The hollow beam of a stone saw has eleven windows in its front wall, each 330 x 230 mm, in a row at 520 mm pitch. The blade throws water and grit at that side. Each window needs a removable cover, so that fitters can still reach inside.

The wall is flat and 22 mm thick. Below the windows runs a rail whose upper edge lies 145 mm under their centre line. A cover must stand a person's hand or knee, taken as 200 N in the middle of the window. 1,100 covers are needed a year.

One flat sheet per window is enough, because the wall supports it all round. I make it 516 mm wide, which leaves 4 mm between neighbours at the 520 pitch and gives the beam an almost closed front. At 266 mm high it laps the window by 18 mm above and below, and stays 12 mm clear of the rail.

Mild steel sheet of 2 mm does the job. With 200 N in the middle of the opening it gives way by about 1 mm, if its edges simply rest on the wall.

Four M6 screws hold it, through 6.6 mm holes on 470 x 220 mm. They sit well to the sides of the window, in full wall. The laser cuts outline and holes in one go, with 3 mm corners, and the part needs no bend. Paint protects it.

The part in CadQuery (millimetres):

```python
"""Cover panel."""

import cadquery as cq

CLEARANCE = {5: 5.5, 6: 6.6, 8: 9, 10: 11, 12: 13.5, 16: 17.5, 20: 22, 24: 26}  # ISO 273 medium
PANEL_L, PANEL_H, PANEL_T, PANEL_SCREWS = 516, 266, 2, (470, 220)
corner = 3

result = (
    cq.Workplane("XY")
    .box(PANEL_L, PANEL_H, PANEL_T, centered=(True, True, False))
    .edges("|Z")
    .fillet(corner)
    .faces(">Z")
    .workplane(origin=(0, 0, PANEL_T))
    .rarray(*PANEL_SCREWS, 2, 2)
    .hole(CLEARANCE[6])
)
```
